- Lower support of a coil spring that stands on a bracket, round a 25 mm levelling screw. It also limits how far the spring can be pressed.
- Datum: the bracket's top face, which has a 35 mm hole.
- Spring: 82 mm outside, 56 inside, 131 long when free, 221 N/mm. Its top rests against a seat 133 mm above the datum; preload at least 0.4 kN.
- That seat's 54 mm stop face is 107 mm above the datum and may come down 30 mm, no more.
- A tube, 32 mm outside and 26 inside, rises through the bracket to 30 mm above the datum. When it rises further it must lift the foot with it; it may also drop 30 mm.
- Loads: 7.1 kN from the spring, about 15 kN at the stop.
- Wet and dusty; 200 a year.

Three jobs meet in one turned piece of S355, zinc-plated: carry the spring, stop the seat, and be lifted by the tube.

- **Flange.** It is 82 mm across and 4 mm thick. That leaves 129 mm for the spring and presses it by 2 mm, or 0.44 kN.
- **Stop.** The 54 mm spigot guides the spring and ends 77 mm above the bracket, exactly 30 mm below the seat's face. Its thinnest ring, 54 mm outside and 33 inside, has about 1,435 mm², so 15 kN gives only 10 MPa.
- **Socket.** A 33 mm bore, 30 mm deep, takes the 32 mm tube with 0.5 mm all round. Above it the bore narrows to 26 mm, and this shoulder rests on the tube's end. When the tube rises, foot, spring and seat go up together and the preload stays. When it drops, it slides out and the foot remains on the bracket.
- **Lead-in.** After the full 30 mm drop the tube's end is level with the socket's mouth. Foot and tube can each stand 0.5 mm off the screw's axis, so up to 1 mm apart, but the socket has only 0.5 mm of room, and under a sharp mouth the tube could catch on its way back. A 2 mm x 45° chamfer opens the mouth to 37 mm. That gives 2.5 mm of room there and leads the tube in.

CAD program (CadQuery, mm):

```python
"""Spring foot. Stands on the bracket, and its top stops the spring's seat. When the tube rises, it lifts the foot, and the spring stays pressed."""

import cadquery as cq

SPRING_D = 82
SEAT_T = 6
SEAT_L = 32
SPIGOT_D = 54
UPPER_TRAVEL = 30
STOP_TUBE = (44, 26)
FOOT_SOCKET = 33
SOCKET_CHAMFER = 2  # leads the tube back in after its full drop
SPRING_FOOT_T = 4
UPPER_L = 129
SPRING_FOOT_L = SPRING_FOOT_T + UPPER_L - UPPER_TRAVEL - SEAT_L + SEAT_T

result = (
    cq.Workplane("XY")
    .circle(SPRING_D / 2)
    .extrude(SPRING_FOOT_T)
    .faces(">Z")
    .workplane()
    .circle(SPIGOT_D / 2)
    .extrude(SPRING_FOOT_L - SPRING_FOOT_T)
    .faces(">Z")
    .workplane()
    .hole(STOP_TUBE[1])
    .faces("<Z")
    .workplane()
    .cskHole(FOOT_SOCKET, FOOT_SOCKET + 2 * SOCKET_CHAMFER, 90, UPPER_TRAVEL)
)
```
